Design the shaft of a servo motor: 70 N m peak, 2,000 rpm. The datum is its coupling shoulder; distances run back from there.

- Coupling end, forward of the datum: 32 k6 x 80, key 10 x 8 x 63, M10 thread. Load: 2 kN radial at its middle, 0.6 kN axial either way.
- Seal for a 45 mm shaft, lip at 7.5 mm.
- Front bearing 45 x 100 x 25, rear face at 40 mm, held both ways. Rear bearing 40 x 80 x 18, rear face at 211 mm.
- Rotor core: bore 55 mm, from 70 to 170 mm, with a 6 mm ring at each end and a 16 x 10 x 90 key. It goes on from the rear, as a press fit.
- Angle sensor: bore 17 mm, from 219.5 to 245.5 mm, 4 x 4 x 16 key, M15 x 1 nut.
- All keys in line.
- A cover begins at 258 mm.
- 1,500 a year.

Everything mounts from one end or the other, so diameters fall both ways from a 62 mm collar. The core and its rings push against the collar from the rear. From the front, the bearing stops on a 54 mm shoulder, and a circlip groove holds it the other way.

The steel is tempered 42CrMo4 bar, turned, then ground at its seats between centres. Relief grooves let the wheel run out at the bearing shoulders. Both ends have a 60 degree centre for this. The coupling end's is the mouth of its thread. At the rear, a plain 13 mm face would give the grinder's point nothing to run in, so it has a centre 6.7 mm across on a 3.15 mm pilot hole.

The seal track is 44.96 mm, slightly under the 45.01 mm bearing seat, so the bearing slides over it without scraping. The core seat is 55.06 mm, 0.06 mm tight.

Strength is ample. At the inner end of the coupling keyway, a 27 mm circle carries 2,000 × 29.5 = 59 N m of bending and 70 N m of torque at about 44 MPa. The keyways are closed and 0.02 mm under size, so their keys stay put. The shaft ends at 256 mm, 2 mm short of the cover.

CAD program (OpenSCAD, mm):

```openscad
// Shaft. It lies along z: the coupling shoulder is z = 0, and +z points to the coupling end. Names that end in _X are places along z.

$fn = 96;
eps = 0.01;

LEAD_IN = 0.5;
FLANGE_T = 25;
FRONT_BEARING = [45, 100, 25];  // 6309: bore, outside, width
REAR_BEARING = [40, 80, 18];  // 6208
FRONT_BEARING_X = -40;  // their rear faces
REAR_BEARING_X = -211;
CLIP_GROOVE_W = 1.85;
CLIP_GROOVE_DEPTH = 1.25;
HOUSING_L = 184;
REAR_X = -FLANGE_T - HOUSING_L;
REAR_T = 16;
RESOLVER_BORE = 17;
RESOLVER_L = 26;
RESOLVER_FLANGE = 6;
RESOLVER_PROUD = 0.5;  // its flange stands proud, so the cleats always bear on it
RESOLVER_KEY = [4, 4, 16, 2.5];
COVER_X = REAR_X - REAR_T;
RESOLVER_X = COVER_X + RESOLVER_FLANGE - RESOLVER_PROUD;
RESOLVER_KEY_X = RESOLVER_X - RESOLVER_L / 2;
SHEET = 0.5;  // in stator and rotor
SHEETS = 200;
STACK_L = SHEET * SHEETS;
STACK_FRONT_X = -70;
STACK_MID_X = STACK_FRONT_X - STACK_L / 2;
ROTOR_BORE = 55;
RING_T = 6;
CORE_KEY = [16, 10, 90, 6];  // DIN 6885 A: width, height, length, depth in the shaft
END_D = 32.01;
END_L = 80;
END_THREAD = 10;
END_THREAD_PITCH = 1.5;
END_THREAD_DEPTH = 30;
END_CENTRE_D = 13;
END_KEY = [10, 8, 63, 5];
END_KEY_X = 42;
KEYWAY_TIGHT = 0.02;
SEAL_TRACK_D = 44.96;  // within h11 and under the bearing's bore
FRONT_SEAT_D = 45.01;  // both seats k5
REAR_SEAT_D = 40.01;
FRONT_ABUTMENT_D = 54;
COLLAR_D = 62;
CORE_SEAT_D = 55.06;
REAR_ABUTMENT_D = 48;
COLLAR_X = -46;
CORE_SEAT_END_X = -178;
REAR_SEAT_END_X = -217;
STUB_SHOULDER_D = 24;
STUB_D = 16.98;
STUB_THREAD = 15;
SHAFT_REAR_X = -256;
REAR_CENTRE_D = 6.7;
REAR_PILOT_D = 3.15;
REAR_PILOT_DEPTH = 6;
RELIEF_W = 2;
RELIEF_DEPTH = 0.3;
THREAD_RELIEF_D = 13.5;

front_clip = FRONT_BEARING_X + FRONT_BEARING[2];
rear_shoulder = REAR_BEARING_X + REAR_BEARING[2];
collar_end = STACK_FRONT_X + RING_T;
nut_face = RESOLVER_X - RESOLVER_L;

// Each groove's root diameter and its two flanks: grinding reliefs, circlip grooves, thread relief.
shaft_grooves = [
    [round(END_D) - 2 * RELIEF_DEPTH, 0, RELIEF_W],
    [FRONT_BEARING[0] - 2 * CLIP_GROOVE_DEPTH, front_clip, front_clip + CLIP_GROOVE_W],
    [FRONT_BEARING[0] - 2 * RELIEF_DEPTH, FRONT_BEARING_X, FRONT_BEARING_X + RELIEF_W],
    [REAR_BEARING[0] - 2 * RELIEF_DEPTH, rear_shoulder - RELIEF_W, rear_shoulder],
    [REAR_BEARING[0] - 2 * CLIP_GROOVE_DEPTH, REAR_BEARING_X - CLIP_GROOVE_W, REAR_BEARING_X],
    [THREAD_RELIEF_D, nut_face - 1, nut_face + 1]
];

// The shaft's outside as [diameter, z], from its drive end to its sensor end.
shaft_outline = [
    [END_D - 2, END_L], [END_D, END_L - 1], [END_D, 0],
    [SEAL_TRACK_D - 1.6, 0], [SEAL_TRACK_D, -2], [SEAL_TRACK_D, front_clip + 1],
    [FRONT_SEAT_D, front_clip + 0.5], [FRONT_SEAT_D, FRONT_BEARING_X],
    [FRONT_ABUTMENT_D, FRONT_BEARING_X], [FRONT_ABUTMENT_D, COLLAR_X],
    [COLLAR_D - 2, COLLAR_X], [COLLAR_D, COLLAR_X - 1], [COLLAR_D, collar_end],
    [CORE_SEAT_D, collar_end], [CORE_SEAT_D, CORE_SEAT_END_X + 2], [CORE_SEAT_D - 1, CORE_SEAT_END_X],
    [REAR_ABUTMENT_D, CORE_SEAT_END_X], [REAR_ABUTMENT_D, rear_shoulder],
    [REAR_SEAT_D, rear_shoulder], [REAR_SEAT_D, REAR_SEAT_END_X + 1], [REAR_SEAT_D - 2 * LEAD_IN, REAR_SEAT_END_X],
    [STUB_SHOULDER_D, REAR_SEAT_END_X], [STUB_SHOULDER_D, RESOLVER_X],
    [STUB_D, RESOLVER_X], [STUB_D, nut_face + 0.5],
    [STUB_THREAD, nut_face], [STUB_THREAD, SHAFT_REAR_X + 1], [STUB_THREAD - 2, SHAFT_REAR_X]
];

// A hole down from z = 0, ending in the drill's point.
module blind_hole(d, depth) {
    point = d / 2 / tan(59);
    rotate_extrude()
        polygon([[0, eps], [d / 2, eps], [d / 2, -depth], [0, -depth - point]]);
}

// Below the thread the drill goes on.
module tapped_hole(d, depth, pitch) {
    translate([0, 0, -depth]) cylinder(h = depth + eps, d = d);
    blind_hole(d - pitch, depth + 3 * pitch);
}

// 60 degree centre
module centre(d) {
    depth = d / 2 / tan(30);
    translate([0, 0, -depth])
        cylinder(h = depth + eps, r1 = 0, r2 = d / 2 + eps * tan(30));
}

module keyway(key, d, z) {
    width = key[0] - KEYWAY_TIGHT;
    length = key[2];
    depth = key[3];
    translate([d / 2 - depth, 0, z])
        rotate([90, 0, 90])
            linear_extrude(2 * depth)
                hull()
                    for (side = [-1, 1])
                        translate([0, side * (length - width) / 2]) circle(d = width);
}

module shaft_body() {
    rotate_extrude()
        difference() {
            polygon(concat(
                [[0, END_L]],
                [for (p = shaft_outline) [p[0] / 2, p[1]]],
                [[0, SHAFT_REAR_X]]
            ));
            for (g = shaft_grooves)
                translate([g[0] / 2, g[1]]) square([COLLAR_D, g[2] - g[1]]);
        }
}

difference() {
    shaft_body();

    // Closed keyways, all in line, for the coupling, the rotor's sheets and the resolver
    keyway(END_KEY, round(END_D), END_KEY_X);
    keyway(CORE_KEY, ROTOR_BORE, STACK_MID_X);
    keyway(RESOLVER_KEY, RESOLVER_BORE, RESOLVER_KEY_X);

    translate([0, 0, END_L]) {
        tapped_hole(END_THREAD, END_THREAD_DEPTH, END_THREAD_PITCH);
        centre(END_CENTRE_D);
    }

    // The same in the rear end, on a pilot hole
    translate([0, 0, SHAFT_REAR_X]) rotate([180, 0, 0]) {
        blind_hole(REAR_PILOT_D, REAR_PILOT_DEPTH);
        centre(REAR_CENTRE_D);
    }
}
```
